On the outside of a robot joint, a drum 100 mm across, a shallow groove takes a thin wire. Beside the groove's foot we want a small stop that reaches slightly over its edge, so the wire's end can't creep sideways. It sits in a flat round seat, 7.2 mm across and 1.5 mm below the drum's surface. A tapped M2 hole in the middle of the seat is 3.5 mm deep and opens onto the motor behind, so the screw may not go right through. The groove is 5.4 mm wide with a round foot, and its middle runs 5.2 mm to one side of that hole. Along the drum, the foot ends 1.1 mm past the middle of the hole. Only hand loads act on it, indoors. The drum's surface should stay nearly smooth. 1,000 a year.

A plain disc does this job and needs no clocking, so it can be turned, drilled, countersunk and parted in one chucking. Aluminium 6061 is ample for hand loads.

It is 7 mm across, which drops into the 7.2 mm seat and reaches up to 0.8 mm over the groove's edge. At 1.8 mm thick it stands 0.3 mm proud of the drum.

A countersunk M2 × 5 screw lies flush. The countersink is 4.5 mm wide and 1.15 deep, leaving 0.65 mm of straight hole under it and a flat rim of about 1 mm round it. The screw reaches 3.2 mm into the drum, short of the 3.5 mm where the hole opens onto the motor. Both outer edges have a 0.2 mm chamfer: hands and wires touch the upper one, and the lower one helps the disc drop into its seat and lie flat there.

The model, in CadQuery:

```python
"""Lug. It overhangs the foot of the groove."""

import cadquery as cq

EDGE = 0.2
CLEARANCE = {2: 2.2, 2.5: 2.7, 3: 3.2}  # ISO 273 fine
SUNK_HEAD = {2: (4.5, 1.3)}  # ISO 10642: diameter, key
LUG_D = 7
LUG_SINK_D = SUNK_HEAD[2][0]
LUG_T = 1.8

lug = (
    cq.Workplane("XY")
    .circle(LUG_D / 2)
    .extrude(LUG_T)
    .edges("%CIRCLE")
    .chamfer(EDGE)
    .faces(">Z")
    .workplane(origin=(0, 0, LUG_T))
    .cskHole(CLEARANCE[2], LUG_SINK_D, 90)
)

result = lug
```
